A suction cup on a gripper frame rides on a long rod. This part holds the rod in the frame and lets it slide and turn.

Positions run rearward from the spring's seat, z = 0.

- Rod: 12 mm h6, hardened and chromed; slides 75 mm and turns freely.
- Spring: 17 mm outside, 14.6 mm inside; presses on z = 0 with up to 16 N and must be centred.
- Inward stop: a tube end, 14 mm outside and 12.1 mm bore, lands square at z = -1.5.
- Outward stop: a cushion 16 mm across lands at z = 36 with up to 300 N.
- Frame: plate from z = 5 to 17 with an 18.5 mm hole, clamped between two M18 x 1 nuts, 4 mm thick, at up to 25 N m.
- Side knock: 100 N on the cup's lip, 231 mm in front of z = 0 with the rod out.
- Indoors, light oil; greased once at assembly.
- 2,000 a year.

The knock sets the bearing layout. Two lands with centres 30 mm apart turn 100 N at 231 mm into about 890 N on the front one, or 9 MPa over its 8 mm of length. Greased brass against chromed shaft takes that for a knock.

The lands sit at the two ends because a wider span lowers the force on each. They are bored 12.03 mm. Between them the bore opens to 14 mm and stores grease. That leaves 1.4 mm of wall under the M18 x 1 thread; nuts at 25 N m pull about 6.9 kN, or 104 MPa, through it.

A 14.2 mm pilot, 1.5 mm long, centres the spring, and its end is the inward stop. Edges there are broken by only 0.15 mm, to keep contact area. The rear face stays flat for the cushion.

It is turned from bar, with thread and bearing in one chucking so that they run true. The outside is nickel-plated with the bore plugged, which keeps the bore to size.

CAD program (OpenSCAD, mm):

```openscad
// Guide.

$fn = 96;

edge = 0.3;  // broken edges and small lead-ins
guide_d = 18;
guide_l = 36;
guide_pitch = 1;  // M18 x 1 - 6g after plating, ISO 965, for a hole of 18.5 in the gripper's frame
pilot_d = 14.2;  // centres the spring; the stop sleeve lands square on its end
pilot_l = 1.5;
stop_edge = 0.15;  // on the inner and outer edges of that end
grease_d = 14;  // room for grease between two bearing lands
land_l = 7;
rod_d = 12;
guide_bore = rod_d + 0.03;  // reamed 12 F7 for that shaft: a greased plain bearing

// Chamfer at a thread's start, to just below its root.
function lead(pitch) = round(0.65 * pitch * 10) / 10;

bore = guide_bore / 2;
room = grease_d / 2;
pilot = pilot_d / 2;
crest = guide_d / 2;
start = lead(guide_pitch);
front_land = land_l;
rear_land = guide_l - land_l;

module guide() {
    rotate_extrude()
        polygon([
            [bore, stop_edge - pilot_l],
            [bore + stop_edge, -pilot_l],
            [pilot - stop_edge, -pilot_l],
            [pilot, stop_edge - pilot_l],
            [pilot, 0],
            [crest - start, 0],
            [crest, start],
            [crest, guide_l - start],
            [crest - start, guide_l],
            [bore + edge, guide_l],
            [bore, guide_l - edge],
            [bore, rear_land + edge],
            [bore + edge, rear_land],
            [room, rear_land],
            [room, front_land],
            [bore + edge, front_land],
            [bore, front_land - edge]
        ]);
}

guide();
```
